- Guides the hand-turned shaft of a magnet switch where it leaves a sealed gear room, and is the running surface for its seal.
- Datum: underside of the room's aluminium roof, which is 9.4 mm thick with a 24 mm hole.
- Shaft: 19.94 mm. It carries an O-ring of 1.5 mm cord in a groove of 17.6 mm diameter, centred 6.4 mm above the datum.
- Below: the top of a gear, 1.6 mm under the datum, which may float up by 0.6 mm and then needs a thrust face.
- Above: a ratchet wheel, 9.6 mm over the datum, that must not be touched.
- The roof is lowered over shaft and ring at assembly.
- Side load about 210 N from the hand; half a turn at a time, greased.
- 400 a year.

The seal decides the type of bush. A wrapped bush is cheaper, but its seam would give the O-ring a leak path, so this one is turned solid from phosphor bronze.

With a 20 mm bore the ring has 1.2 mm of radial room for its 1.5 mm cord, a squeeze of 20 %. The same bore gives the shaft 0.06 mm of play. A 1 mm flange under the roof is the gear's thrust face and leaves the 0.6 mm of float. Total length is 10 mm, so the bush ends 0.4 mm below the roof's top and stays clear of the wheel. The ring runs well inside it.

At assembly the flange end passes over the ring first. A plain edge break is too small and too steep for that: 0.3 mm at 45° would open the mouth to 20.6 mm, just the ring's diameter in its groove, so a slightly thick cord would meet the edge and might be cut. This end of the bore therefore has a smooth lead-in at 20° to the axis, 1.5 mm long, which opens the mouth to 21.1 mm and leaves the ring 0.25 mm all round. I turn the outside to 24.05 mm for the press fit and the bore to 20.04 mm, because pressing closes it. The 210 N is still under 2 MPa on the 6.1 mm of length that bears, without the lead-in, the top chamfer and the ring's 2.1 mm groove.

The model, in build123d:

```python
"""Shaft bush. Solid, for the O-ring runs in it. Z = 0 is the flange's thrust face, 1 mm below the roof's underside."""

from build123d import *

EDGE_BREAK = 0.3
BUSH_PRESS, CLOSE_IN = 0.05, 0.04  # a turned bush is so much larger outside, and its bore closes so much when it is pressed in
GEAR_BORE = 20
SHAFT_BUSH = (GEAR_BORE, 24, 10, 28, 1)
RING_LEAD_L, RING_LEAD_RISE = 1.5, 0.55  # smooth lead-in at the flange end, 20 degrees to the axis: it passes over the O-ring first


def bush_outline(bore, outside, length, flange, flange_t, lead=EDGE_BREAK):
    """A flanged bush that stands on its flange, as (radius, z)."""
    return [(bore / 2 + RING_LEAD_RISE, 0), (flange / 2, 0), (flange / 2, flange_t), (outside / 2, flange_t), (outside / 2, length - lead), (outside / 2 - lead, length), (bore / 2 + lead, length), (bore / 2, length - lead), (bore / 2, RING_LEAD_L)]


def as_turned(bore, outside, *rest):
    """A bush's sizes before it is pressed in."""
    return (bore + CLOSE_IN, outside + BUSH_PRESS, *rest)


outline = bush_outline(*as_turned(*SHAFT_BUSH))

with BuildPart() as piece:
    with BuildSketch(Plane.XZ):
        with BuildLine():
            Polyline(*outline, close=True)
        make_face()
    revolve(axis=Axis.Z)

result = piece.part
```
